This rod carries one suction pad. Take the centre of the ball at its foot as datum, z up.

The ball sits in a 32 mm socket and is held by a cap with a 26 mm mouth at z 9.3, flaring to 33 mm at its top, z 15. The pad must tilt 10° any way.

The rod slides 20 mm up and down in two 20.3 mm bushes, whose outer faces are at z 100 and z 199.5 in mid-travel. A spring with a 2 mm seat flange works below them and another above. Both are 100 mm long when free. The lower seat rests on the rod at z 19. Two M20 nuts, 42 mm high together, hold the upper seat at z 280.5.

The pull is 1.3 kN at most. A fitter must be able to start the nuts without a press. 1,200 a year.

Pull is not the problem: 1.3 kN on the 18 mm neck is about 5 MPa. Assembly and tilt set the shape. The stem is turned from C45 and zinc-plated.

The ball is 31.85 mm, which leaves 0.15 mm in its socket, and has a small flat underneath. The 18 mm neck has 1.5 mm fillets and stays inside the cap's mouth at 10°. A 24 mm collar from z 16 to 19 carries the lower seat, and is small enough to dip into the cap's flare.

The shank is 20 mm, to run in the bushes and to take the M20 thread at the top. It ends at z 328. With both springs free, the stack reaches 19 + 2 + 100 + 99.5 + 100 + 2 = 322.5 mm, so 5.5 mm still shows and the first nut starts by hand.

The stem would turn on its ball as the nut is tightened. A 10 mm hexagon socket, 8 mm deep in the top, lets a key hold it.

CAD program (FreeCAD, mm):

```python
"""Pad stem. The ball's centre is the origin."""

import math

import FreeCAD as App
import Part
from FreeCAD import Vector

SHEET_T = 2
STEM_D = 20
STEM_TOP = 380
STEM_KEY, STEM_SOCKET, STEM_CHIP_ROOM = 10, 8, 12  # a hexagon key holds the stem while its nuts are run on
BALL_D = 32
BALL_Z = 50
BALL_PLAY = 0.15
NECK_D = 18
COLLAR_D = 24
COLLAR_Z = (68, 71)
BALL_AT, NECK_R = SHEET_T + BALL_Z, 1.5


def section(*corners):
    """Half section for a revolve about z: corners (r, z)."""
    points = [Vector(r, 0, z) for r, z in corners]
    return Part.Face(Part.makePolygon(points + points[:1]))


def drilled(d, depth, z):
    """A blind hole down from z, with the drill's point."""
    hole = Part.makeCylinder(d / 2, depth, Vector(0, 0, z - depth))
    point = Part.makeCone(0, d / 2, 0.3 * d, Vector(0, 0, z - depth - 0.3 * d))
    return hole.fuse(point)


def bored(d, depth, z):
    return Part.makeCylinder(d / 2, depth, Vector(0, 0, z - depth))


ball, shank, top, (low, high) = (BALL_D - BALL_PLAY) / 2, STEM_D / 2, STEM_TOP - BALL_AT, (z - BALL_AT for z in COLLAR_Z)

profile = section((0, 0), (NECK_D / 2, 0), (NECK_D / 2, low), (COLLAR_D / 2, low), (COLLAR_D / 2, high), (shank, high), (shank, top - 1.6), (shank - 1.6, top), (0, top))
stem = profile.revolve(Vector(0, 0, 0), Vector(0, 0, 1), 360)
stem = stem.fuse(Part.makeSphere(ball)).removeSplitter()

neck_edges = [
    e for e in stem.Edges
    if not e.Degenerated and isinstance(e.Curve, Part.Circle) and abs(e.Curve.Radius - NECK_D / 2) < 0.01
]
stem = stem.makeFillet(NECK_R, neck_edges)

stem = stem.cut(bored(BALL_D, 2, 1.5 - ball))
stem = stem.cut(drilled(STEM_KEY, STEM_CHIP_ROOM, top))

key_r = (STEM_KEY / 2 + 0.05) / math.cos(math.pi / 6)
corners = [Vector(key_r * math.cos(i * math.pi / 3), key_r * math.sin(i * math.pi / 3), top) for i in range(6)]
socket = Part.Face(Part.makePolygon(corners + corners[:1])).extrude(Vector(0, 0, -STEM_SOCKET))

result = stem.cut(socket).removeSplitter()
Part.show(result)
```
